- Closes the service opening in the front of a serving robot's lower shell, behind which lie the castors' nuts.
- Heights are from the floor, y from the robot's vertical axis, with -y forward.
- The opening is 332 mm wide and 90 mm high, with 34 mm corners, centred at a height of 133 mm.
- The shell is doubly curved. On the centre line its skin is at y = -319, -310, -288 and -261 at heights of 60, 120, 170 and 210 mm. At 120 mm high it passes (80, -298), (152, -263) and (208, -208).
- The hatch must continue that skin without a step that catches feet or cloths. The shell may be recessed to suit, up to 5 mm deep and 30 mm beyond the opening.
- It sees knocks from shoes and daily wiping, and staff remove it with a hand tool.
- 100 a year, in the shell's colour.

The hatch has to repeat a doubly curved skin, which rules out bent sheet. Vacuum-forming 3 mm ABS over a single tool gives the shape at a tool cost that 100 a year can bear. The blank is then trimmed, drilled in a jig and painted.

The outline is 376 x 134 mm with 56 mm corners, 22 mm larger than the opening on every side. That rim lies on a ledge in the shell, so a kick presses the hatch against its seat and not on the screws alone.

Six M4 screws hold it: three along the top and three along the bottom, which keeps the long edges down. Each hole is set square to the curved skin at its place and countersunk, so no head stands out to catch a cloth. The countersink leaves about 0.8 mm of the 3 mm sheet below it.

The model, in CadQuery:

```python
"""Front hatch."""

import math
import cadquery as cq

SIDES = (1, -1)
CLEAR = {3: 3.4, 4: 4.5, 5: 5.5, 6: 6.6, 8: 9}  # clearance holes
SINK = 2.24  # head of an ISO 10642 screw, in diameters
HEM_Z, WAIST_Z = 22, 240
SKIRT_ROWS = {
    HEM_Z: (311, 311, 307, 299, 293, 293, 304, 334, 368, 387, 382, 371, 365),
    60: (319, 319, 315, 307, 300, 299, 310, 342, 377, 396, 390, 378, 372),
    120: (310, 309, 304, 294, 284, 280, 289, 333, 373, 388, 380, 367, 361),
    170: (288, 287, 283, 274, 265, 260, 265, 311, 356, 369, 362, 351, 346),
    210: (261, 261, 259, 255, 251, 248, 250, 282, 322, 337, 337, 333, 330),
    WAIST_Z: (238, 239, 240, 241, 241, 241, 245, 256, 277, 297, 311, 316, 316),
}
HATCH_W, HATCH_H, HATCH_R, HATCH_Z, HATCH_T = 376, 134, 56, 133, 3
HATCH_SCREWS = [(x, HATCH_Z + s * rise) for s in SIDES for x, rise in ((-140, 55), (0, 57), (140, 55))]


def between(knots, values, t):
    """The smooth curve through values at knots, read at t."""
    k = max(i for i in range(len(knots) - 1) if i == 0 or knots[i] <= t)
    rates = [(b - a) / (v - u) for a, b, u, v in zip(values, values[1:], knots, knots[1:])]
    inner = [(a * (w - v) + b * (v - u)) / (w - u) for a, b, u, v, w in zip(rates, rates[1:], knots, knots[1:], knots[2:])]
    slopes = [2 * rates[0] - inner[0], *inner, 2 * rates[-1] - inner[-1]]
    step = knots[k + 1] - knots[k]
    s = (t - knots[k]) / step
    return (1 - s) ** 2 * ((1 + 2 * s) * values[k] + s * step * slopes[k]) + s * s * ((3 - 2 * s) * values[k + 1] + (s - 1) * step * slopes[k + 1])


def loop(points):
    edge = cq.Edge.makeSpline(points, periodic=True, parameters=list(range(len(points) + 1)))
    return cq.Wire.assembleEdges([edge])


def set_in(ring, t, inset):
    """The section ring(t), drawn in within its own plane so that the skin through it lies inset deeper."""
    points, above, out = ring(t), ring(t + 1e-3), []
    up = (points[6] - points[0]).cross(points[12] - points[0]).normalized()
    for k, p in enumerate(points):
        along = points[(k + 1) % len(points)] - points[k - 1]
        outward = along.cross(up).normalized()
        out.append(p - outward * (inset / abs(along.cross(above[k] - p).normalized().dot(outward))))
    return out


def skirt_ring(z):
    """24 points round the skirt at height z, starting at the back."""
    radii = [between(list(SKIRT_ROWS), column, z) for column in zip(*SKIRT_ROWS.values())]
    return [cq.Vector(radii[abs(k)] * math.sin(k * math.pi / 12), -radii[abs(k)] * math.cos(k * math.pi / 12), z) for k in range(-12, 12)]


def steps(start, end, count):
    return [start + (end - start) * k / count for k in range(count + 1)]


def skirt_body(inset=0, ends=0):
    """The solid skirt, inset deeper at its sides and shorter by ends at hem and waist."""
    return cq.Solid.makeLoft([loop(set_in(skirt_ring, z, inset)) for z in steps(HEM_Z + ends, WAIST_Z - ends, 12)])


def hatch_prism():
    return (
        cq.Workplane("XZ", origin=(0, 0, HATCH_Z))
        .rect(HATCH_W, HATCH_H)
        .extrude(400)
        .edges("|Y")
        .fillet(HATCH_R)
    )


def seat_on(body, x, z):
    """The place where a line from the front meets the body's skin, its z pointing out of the skin."""
    line = cq.Edge.makeLine(cq.Vector(x, -500, z), cq.Vector(x, 0, z))
    point = min((v.Center() for v in line.intersect(body).Vertices()), key=lambda p: p.y)
    skin = cq.Workplane(obj=body).faces("%BSPLINE").val()
    normal = skin.normalAt(point)
    return cq.Plane(origin=point, xDir=cq.Vector(0, 0, 1).cross(normal), normal=normal)


skirt = skirt_body()
hatch = (
    cq.Workplane(obj=skirt)
    .intersect(hatch_prism())
    .cut(cq.Workplane(obj=skirt_body(HATCH_T, 1)))
)
for x, z in HATCH_SCREWS:
    hatch = hatch.copyWorkplane(cq.Workplane(seat_on(skirt, x, z))).cskHole(CLEAR[4], 2 * SINK * 2, 90, depth=10)

result = hatch
```
